In a 10 A mains connector, this contact joins a flat pin, 2 mm wide and 4 mm high, to a 14 AWG core with 2.08 mm² of copper, and must let go of the pin at 4 to 16 N; 600,000 are needed a year. Measured from the connector's face along the pin's axis, its pocket starts at 4 mm and is 4.4 mm wide and 4.6 mm high, with a groove from 13.9 mm on that reaches 3.7 mm below the axis, and a stop above the axis at 18 mm. The core arrives from behind with its centre 2 mm below the axis, bared from 18.6 to 23.6 mm, and live metal must stay at least 4 mm behind the face, in air of up to 45 °C.

The pin has to be gripped by a spring and the core held for good, and one strip can do both. Phosphor bronze 0.6 mm thick, tinned, is stamped in a progressive die; the quantity pays for it.

Two leaves 3.6 mm high close to a throat of 1.2 mm, so the pin spreads each by 0.4 mm. I estimate 9 N a leaf, which gives 5 to 8 N of withdrawal at a friction of 0.3 to 0.45. The tips flare outwards to catch the pin and end 5.1 mm behind the face.

The leaves grow from the sides of a round-bottomed channel. Its floor starts at 14.1 mm, so it meets the groove's end when the pin pulls, and its walls end at 17.8 mm, just before the stop. A 1 mm radius eases each leaf's root.

Behind a low neck, which leaves the wings free to curl, a 3.6 mm barrel folds into the strands as a B. The neck's 3.4 mm² of bronze runs warm but is only 1.6 mm long.

The part in FreeCAD (millimetres):

```python
"""Socket contact. Two leaves on a channel that ends in a B crimp. Their throat of 1.2 is free: a 2 mm pin spreads each by 0.4, at about 9 N."""

import math

import FreeCAD as App
import Part
from FreeCAD import Vector

STRIP_T, FLOOR_W, FLOOR_Y, CHANNEL_R, NECK_H = 0.6, 0.6, -3, 1.2, 0.2
CRIMP_Z = (19.4, 23)
CRIMP_FLOOR, CRADLE_R, CRIMP_SEAM, CRIMP_DIVE = 1.4, 1, 0.04, 0.4  # the shut crimp, along the strip's middle
CHANNEL_X = FLOOR_W / 2 + CHANNEL_R  # inside of the side walls
WALL_Y = FLOOR_Y + CHANNEL_R  # where the side walls begin
CURL_R = (CRIMP_FLOOR + 2 * CRADLE_R - STRIP_T - CRIMP_SEAM) / 4
WING_H = (CRIMP_FLOOR - FLOOR_W + math.pi * (CRADLE_R - CHANNEL_R - STRIP_T / 2)) / 2 + math.pi * CURL_R + CRIMP_DIVE
BOX_Z, BOX_H, NOTCH_R = (14.1, 17.8), 3.6, 1
LEAF_ROOT, LEAF_L, LEAF_IN, FLARE_L, FLARE_OUT, LEAF_R = 13, 6.2, 8, 0.65, 24, 1.2
POCKET_W = 4.4


def u_section(z, height):
    """The strip bent to a channel, with side walls of that height."""
    t = STRIP_T / 2
    return strip(
        Vector(-CHANNEL_X - t, WALL_Y + height, z),
        -90,
        (height, 0),
        (CHANNEL_R + t, 90),
        (FLOOR_W, 0),
        (CHANNEL_R + t, 90),
        (height, 0),
    )


def shut_crimp(z, length):
    """The B of the shut crimp, which squeezes the core's 2.08 mm2 by a sixth."""
    wing = strip(
        Vector(0, FLOOR_Y - STRIP_T / 2, z),
        0,
        (CRIMP_FLOOR / 2, 0),
        (CRADLE_R, 90),
        (CURL_R, 180),
        (CRIMP_DIVE, 0),
    ).extrude(Vector(0, 0, length))
    return wing.fuse(wing.mirror(Vector(0, 0, 0), Vector(1, 0, 0)))


def crimp_tail(start, crimped):
    """A low neck from z = start, and behind it the barrel, open or shut; its serrations are left out"""
    neck = u_section(start, NECK_H).extrude(Vector(0, 0, CRIMP_Z[0] - start))
    length = CRIMP_Z[1] - CRIMP_Z[0]
    if crimped:
        barrel = shut_crimp(CRIMP_Z[0], length)
    else:
        barrel = u_section(CRIMP_Z[0], WING_H).extrude(Vector(0, 0, length))
    return neck.fuse(barrel)


def bend(radius, heading, turn):
    """The step along an arc that sets out at a heading and turns by so many degrees."""
    a, b = math.radians(heading), math.radians(heading + turn)
    r = math.copysign(radius, turn)
    return Vector(r * (math.sin(b) - math.sin(a)), r * (math.cos(a) - math.cos(b)), 0)


def strip_side(point, heading, steps, side):
    """The edges of one side of the strip, at that distance to the left of its middle, and the point where they end."""
    a = math.radians(heading)
    point = point + Vector(-side * math.sin(a), side * math.cos(a), 0)
    edges = []
    for size, turn in steps:
        if turn:
            radius = size - math.copysign(side, side * turn)
            middle = point + bend(radius, heading, turn / 2)
            end = point + bend(radius, heading, turn)
            edges.append(Part.Arc(point, middle, end).toShape())
            heading += turn
        else:
            a = math.radians(heading)
            end = point + Vector(size * math.cos(a), size * math.sin(a), 0)
            edges.append(Part.makeLine(point, end))
        point = end
    return edges, point


def strip(start, heading, *steps):
    """The strip seen edge-on, as a face. Steps follow its middle: (length, 0) runs straight, (radius, turn) bends."""
    right, right_end = strip_side(start, heading, steps, -STRIP_T / 2)
    left, left_end = strip_side(start, heading, steps, STRIP_T / 2)
    right_start, left_start = right[0].Vertexes[0].Point, left[0].Vertexes[0].Point
    tip = Part.makeLine(right_end, left_end)
    root = Part.makeLine(left_start, right_start)
    return Part.Face(Part.Wire(right + [tip] + left[::-1] + [root]))


crimped = True

leaf_section = strip(
    Vector(CHANNEL_X + STRIP_T / 2, BOX_Z[0], 0),
    -90,
    (BOX_Z[0] - LEAF_ROOT, 0),
    (LEAF_R + STRIP_T / 2, -LEAF_IN),
    (LEAF_L, 0),
    (LEAF_R + STRIP_T / 2, LEAF_IN + FLARE_OUT),
    (FLARE_L, 0),
)
leaf = (  # a leaf, rooted in the side wall
    leaf_section.rotated(Vector(0, 0, 0), Vector(1, 0, 0), 90)
    .translated(Vector(0, WALL_Y, 0))
    .extrude(Vector(0, BOX_H, 0))
)

# the leaves run into the channel's floor with a radius
notch = Part.makeBox(2 * POCKET_W, BOX_H, BOX_H, Vector(-POCKET_W, WALL_Y - BOX_H, BOX_Z[0] - BOX_H))
notch = notch.makeFillet(NOTCH_R, [e for e in notch.Edges if abs(e.tangentAt(e.FirstParameter).x) > 0.9])

channel = u_section(LEAF_ROOT, BOX_H).extrude(Vector(0, 0, BOX_Z[1] - LEAF_ROOT))
contact = (
    channel.multiFuse([leaf, leaf.mirror(Vector(0, 0, 0), Vector(1, 0, 0))])
    .cut(notch)
    .fuse(crimp_tail(BOX_Z[1], crimped))
    .removeSplitter()
)

result = contact
Part.show(result)
```
